The front of a telepresence robot's base needs a cover, which is also what hits the wall when the driver misjudges: 17.7 kg at 0.4 m/s, or 1.4 J.

Datum: middle of the wheel axle; y rearward, z up.
- It hides two motors of 122 mm diameter on the axle line and ends short of the tyres at x = ±136.5.
- It is held to a steel flange, front face y = -67, with holes at x = ±55, z = 14 and 34, reached from behind.
- The rear cover begins at y = 0.15; the floor tray's edge lies at z = -36.
- The neck's foot, 90 mm wide with its front at y = -7, slides into the top at z = 97 and needs 0.6 mm of play.
- A light bar, 104 × 6 mm, sits at z = -32.7; its ears bear at y = -78, x = ±58, z = -25.
- Flame rating V0. 2,000 a year.

The motors set the form: a barrel round the axle, 186 mm in diameter in the middle and 160 at the ends, 268 mm wide. That leaves 2.5 mm to each tyre. A curved shell is also stiffer than a flat front.

I mould it in ABS V0 with 2.5 mm walls and paint it. The cover stops just ahead of the axle line, where the barrel is highest, so it opens to the rear and leaves the mould forward without a slide.

Four bosses, 7 mm at their ends, reach back to the flange and take 3.5 mm thread-forming screws in 2.9 mm holes, so no screw shows in front. Two smaller ones hold the light bar, whose notch in the lower edge has 0.3 mm of room at each end.

On top the barrel flares up into the front end of a collar round the neck's foot, of which it takes in the first 7 mm; the rear cover carries the rest. Its opening leaves the neck free to slide while the parts are lined up. Whether the shell takes repeated 1.4 J knocks is to be tested.

CAD program (CadQuery, mm):

```python
"""Nose cover. The robot is drawn parked on the plate of its charging dock: the origin is on the floor, 78 mm below the middle of the wheel axle, the brief's datum."""

import math
import cadquery as cq

WALL = 2.5  # of the mouldings
SEAM = 0.3  # between two covers
DRAFT = 1.5
PLATE_T = 2
MAT_T = 1  # rubber under the plate, so that the dock stays put while the robot climbs on
PLATE_Z = MAT_T + PLATE_T  # the plate's top
WHEEL_D = 152
WHEEL_SINK = 1  # the parked wheels sit so deep in two windows of the plate, which hold the robot with 20 N
TREAD_Z = PLATE_Z - WHEEL_SINK
AXLE_Z = TREAD_Z + WHEEL_D / 2
NOSE_HALF = 134
NOSE_R, NOSE_END_R = 93, 80  # the barrel round the axle, in the middle and at the wheels
LIP_Z = 42
COLLAR_ROWS = [(0, 0, 2), (2.2, 2, 3.2), (4.4, 4.2, 6), (7.4, 6.5, 11), (13, 9, 20)]  # drop under its top, slope to the rear, flare
COLLAR_PLAY = 0.6
BAR_L = 104
BAR_H = 6
BAR_Z = LIP_Z + SEAM + BAR_H / 2
BAR_BACK_Y = -76
BAR_SCREW_X = 58
BAR_SCREW_Z = 53
BAR_SCREWS = [(x, BAR_SCREW_Z) for x in (-BAR_SCREW_X, BAR_SCREW_X)]
NOSE_SCREWS = [(x, z) for z in (92, 112) for x in (-55, 55)]
CHASSIS_T = 4
BOW_Y = -63
NECK_HALF = 45
NECK_DEPTH = 12.5
NECK_EDGE_R = 5.5
NECK_Z0 = 175
COLLAR_Z = NECK_Z0 - SEAM
NECK_Y = 10
NECK_FLARE = {-1: (4.5, 250), 1: (29.5, 700)}  # front and back: how much deeper at the foot, and where that ends


def tan(degrees):
    return math.tan(math.radians(degrees))


def across(y):
    """The workplane at y on which sketches are drawn in x and z. It faces forward."""
    return cq.Workplane("XZ", origin=(0, y, 0))


def outline(corners, plane):
    """A closed wire through corners (x, y) or (x, y, radius)."""
    marks = []
    for before, corner, after in zip(corners[-1:] + corners[:-1], corners, corners[1:] + corners[:1]):
        p, r = cq.Vector(*corner[:2]), corner[2] if len(corner) > 2 else 0
        points = [p]
        if r:
            a = (cq.Vector(*before[:2]) - p).normalized()
            b = (cq.Vector(*after[:2]) - p).normalized()
            half = math.acos(a.dot(b)) / 2
            points = [
                p + a * (r / math.tan(half)),
                p + (a + b).normalized() * (r / math.sin(half) - r),
                p + b * (r / math.tan(half)),
            ]
        marks.append([plane.toWorldCoords(point) for point in points])
    edges = []
    for mark, following in zip(marks, marks[1:] + marks[:1]):
        if len(mark) == 3:
            edges.append(cq.Edge.makeThreePointArc(*mark))
        if (mark[-1] - following[0]).Length > 1e-6:
            edges.append(cq.Edge.makeLine(mark[-1], following[0]))
    return cq.Wire.assembleEdges(edges)


def pins(y, points, d, length, draft):
    """Round bosses or holes that start at y with diameter d and widen forward by draft."""
    cone = cq.Solid.makeCone(d / 2, d / 2 + length * tan(draft), length)
    return across(y).pushPoints(points).eachpoint(lambda loc: cone.moved(loc), True)


def barrel(inset):
    """The nose's barrel round the axle, run out past both wheels."""
    half = 1.4 * NOSE_HALF
    mid = NOSE_R - inset
    end = mid - (NOSE_R - NOSE_END_R) * 1.4**2
    return (
        cq.Workplane("XY", origin=(0, 0, AXLE_Z))
        .bezier([(-half, end), (0, 2 * mid - end), (half, end)])
        .lineTo(half, 0)
        .lineTo(-half, 0)
        .close()
        .revolve(360, (0, 0), (1, 0))
    )


def neck_depth(z, side):
    """From the centre line to the front (-1) or the back (1)."""
    extra, end = NECK_FLARE[side]
    return NECK_DEPTH + extra * (max(end - z, 0) / (end - NECK_Z0)) ** 2.5


def collar(inset):
    """The blend from the base's top up round the neck's foot. Under the skin it runs out at the top, as the opening that the neck slides in."""
    ahead, behind = (neck_depth(NECK_Z0, s) for s in (-1, 1))
    sections = []
    for drop, slope, flare in COLLAR_ROWS:
        sink = inset * (0.7 if drop > 3 else -1 if not drop else 0)
        plane = cq.Plane((0, NECK_Y - ahead, COLLAR_Z - drop - sink), (1, 0, 0), (0, tan(slope), 1))
        grow = flare - inset * min((flare - COLLAR_PLAY) / WALL, 1)
        stretch = 1 / math.cos(math.radians(slope))
        half, r = NECK_HALF + grow, NECK_EDGE_R + grow
        right = [
            (half - (ahead + grow) * tan(DRAFT), -grow, r),
            (half, ahead * stretch),
            (half - (behind + grow) * tan(DRAFT), (ahead + behind + grow) * stretch, r),
        ]
        sections.append(outline(right + [(-c[0], *c[1:]) for c in right[::-1]], plane))
    return cq.Workplane(obj=cq.Solid.makeLoft(sections, bool(inset)))


cavity = (
    barrel(WALL)
    .union(collar(WALL))
    .cut(pins(BOW_Y - CHASSIS_T, NOSE_SCREWS, 7, 50, 0.6))  # bosses
    .cut(pins(BAR_BACK_Y - 2, BAR_SCREWS, 5, 20, 1))
)
envelope = cq.Workplane("XZ", origin=(0, -SEAM / 2, LIP_Z + SEAM)).box(
    2 * NOSE_HALF, 160, 120, centered=(True, False, False)
)
nose_holes = barrel(WALL - 0.5).intersect(pins(BOW_Y - CHASSIS_T, NOSE_SCREWS, 2.9, 30, -0.5))
bar_holes = across(BAR_BACK_Y - 2).pushPoints(BAR_SCREWS).circle(1.75 / 2).extrude(6.6)

# notch for the light bar
notch_z0, notch_z1 = LIP_Z - 6, BAR_Z + BAR_H / 2 + 0.2
notch = (
    across(-70)
    .center(0, (notch_z0 + notch_z1) / 2)
    .rect(BAR_L + 0.6, notch_z1 - notch_z0)
    .extrude(30)
    .edges("|Y")
    .fillet(2)
)

result = (
    barrel(0)
    .union(collar(0))
    .cut(cavity)
    .intersect(envelope)
    .cut(nose_holes)
    .cut(bar_holes)
    .cut(notch)
)
```
